One knob must hold both the tilt and the roll of a lamp's head, about equally firmly. An M5 bolt draws two steel plates together; their inner faces are 16.6 mm apart. Between them, a pair of these pieces turns on the bolt for tilt and grips a 10 mm spindle for roll. The spindle runs square to the bolt, its axis 6.3 mm below the bolt's. A round groove of 2.6 mm radius runs about it, 7.4 mm across at its bottom, and lets the bolt pass. On its rear end, 10.3 to 14.3 mm from the bolt's axis, a lug 4 mm wide reaches 8 mm out from the spindle's axis; it must be stopped after about 130 degrees of roll each way. In front, the head's knuckle begins 15.5 mm from the bolt. The head's weight gives about 0.9 Nm. 40,000 a year, indoors.

I split the block in the plates' middle plane, so that squeezing it closes it on the spindle. The halves meet only at a heel above the bolt. Below that, each stands back 0.3 mm, so the bolt's pull tips them shut on the spindle instead of against each other.

For an even grip, the face toward each plate is just 10 mm across, raised 0.3 mm. Its friction then acts at a mean radius of about 3.9 mm, against 5 mm on the spindle. But the halves tip about the heel's lower edge, 6.8 mm above the bolt, so the spindle gets only 6.8 / (6.8 + 6.3) = 0.52 of the bolt's pull. Tilt thus holds about 3.9 / (0.52 x 5) = 1.5 times as hard as roll, or 1.2 times where the bore beds all round the spindle, which adds up to 27% to its friction. Roll is the weaker hold and sets how tight the knob must be. A face as wide as the piece, 20 mm, would hold tilt far harder than roll.

A ledge reaches 14.3 mm from the bolt and stops the lug. It stands out at both ends, so two identical pieces make the pair; a 2 mm peg on each enters a hole in the other.

Glass-filled PA6 stays stiff under the squeeze. Slots from the outer side core out the thick parts, so the moulding doesn't sink.

The model, in FreeCAD:

```python
"""Half bearing. Two alike meet at the heel, z = 0, above the bolt, and pinch the spindle; the ledge at the rear end stops its lug."""

import math

import FreeCAD as App
import Part
from FreeCAD import Vector

TUBE = 10
SHEET = 1.5
WASHER = 0.8
KNOB_HOLE = 5.2
NECK_JOGGLE = (12, 2.5, 20)
INSIDE = TUBE / 2 + WASHER  # the plates' inner faces at the arm's end, from the middle plane; at the bolt they stand NECK_JOGGLE[1] further out
OUTSIDE = INSIDE + SHEET
NECK_FACE = OUTSIDE + NECK_JOGGLE[1]
SPINDLE_D = 10
SPINDLE_DROP = 6.3
BEARING_R = 10
BEARING_GAP = 0.3
HEEL = 6.8
LUG = 4
TILT_FACE_D, TILT_FACE = 10, 0.3
PEG, PEG_X, PEG_Y = 2, 3.6, 5
CORNER_R = 1.8
ARC_R, ARC_W = 6.6, 2.6

X, Z = Vector(1, 0, 0), Vector(0, 0, 1)


def polar(radius, angle):
    return radius * math.cos(math.radians(angle)), radius * math.sin(math.radians(angle))


def cone_sector(bottom_r, top_r, height, position, start, sweep):
    cone = Part.makeCone(bottom_r, top_r, height, Vector(0, 0, 0), Z, sweep)
    return cone.rotated(Vector(0, 0, 0), Z, start).translated(position)


def section(*points):
    return Part.Face(Part.makePolygon([*points, points[0]]))


thick, low = NECK_FACE - SHEET, -SPINDLE_DROP - SPINDLE_D / 2 - 2

# body, its sides drafted by 0.7 degrees
height = thick - TILT_FACE
draft = height * math.tan(math.radians(0.7))
corner_x, corner_y = BEARING_R - CORNER_R, low + CORNER_R
half = section(
    Vector(-BEARING_R, corner_y, 0),
    Vector(BEARING_R, corner_y, 0),
    Vector(BEARING_R - draft, corner_y, height),
    Vector(-BEARING_R + draft, corner_y, height),
).extrude(Vector(0, -corner_y, 0))
bottom = section(
    Vector(-corner_x, corner_y, 0),
    Vector(-corner_x, low, 0),
    Vector(-corner_x, low + draft, height),
    Vector(-corner_x, corner_y, height),
).extrude(X * (2 * corner_x))
half = half.multiFuse([
    bottom,
    cone_sector(BEARING_R, BEARING_R - draft, height, Vector(0, 0, 0), 0, 180),
    cone_sector(CORNER_R, CORNER_R - draft, height, Vector(-corner_x, corner_y, 0), 180, 90),
    cone_sector(CORNER_R, CORNER_R - draft, height, Vector(corner_x, corner_y, 0), 270, 90),
]).removeSplitter()

half = half.fuse(Part.makeCylinder(TILT_FACE_D / 2, thick))
ledge = BEARING_R + LUG + 0.3
half = half.fuse(Part.makeBox(2 * ledge, 7, 3.8, Vector(-ledge, -0.9, 0)))
half = half.cut(Part.makeBox(40, 40, BEARING_GAP, Vector(-20, HEEL - 40, 0)))
half = half.cut(Part.makeCylinder(SPINDLE_D / 2, 40, Vector(-20, -SPINDLE_DROP, 0), X))
half = half.cut(Part.makeCone(KNOB_HOLE / 2, KNOB_HOLE / 2 + 0.1, thick))

# curved pocket, drafted by 1 degree
inner, outer = ARC_R - ARC_W / 2, ARC_R + ARC_W / 2
depth = 5.5
draft = depth * math.tan(math.radians(1))
floor = thick - depth
pocket = section(
    Vector(inner + draft, 0, floor),
    Vector(outer - draft, 0, floor),
    Vector(outer, 0, thick),
    Vector(inner, 0, thick),
).rotated(Vector(0, 0, 0), Z, 10).revolve(Vector(0, 0, 0), Z, 160)
pocket = pocket.multiFuse([
    cone_sector(ARC_W / 2 - draft, ARC_W / 2, depth, Vector(*polar(ARC_R, angle), floor), start, 180)
    for angle, start in ((10, -170), (170, 170))
]).removeSplitter()
half = half.cut(pocket)

# straight pocket, drafted by 1 degree
slot_r, slot_y, depth = 2.4 / 2, low + 3, 2.6
slot_x = (2 * BEARING_R - 4) / 2 - slot_r
draft = depth * math.tan(math.radians(1))
floor = thick - depth
slot = section(
    Vector(-slot_x, slot_y - slot_r + draft, floor),
    Vector(-slot_x, slot_y + slot_r - draft, floor),
    Vector(-slot_x, slot_y + slot_r, thick),
    Vector(-slot_x, slot_y - slot_r, thick),
).extrude(X * (2 * slot_x))
slot = slot.multiFuse([
    cone_sector(slot_r - draft, slot_r, depth, Vector(x, slot_y, floor), start, 180)
    for x, start in ((-slot_x, 90), (slot_x, -90))
]).removeSplitter()
half = half.cut(slot)

half = half.fuse(Part.makeCylinder(PEG / 2, PEG + BEARING_GAP, Vector(PEG_X, PEG_Y, -PEG)))
half = half.cut(Part.makeCylinder(PEG / 2 + 0.15, 3, Vector(-PEG_X, PEG_Y, 0)))

result = half.removeSplitter()
Part.show(result)
```
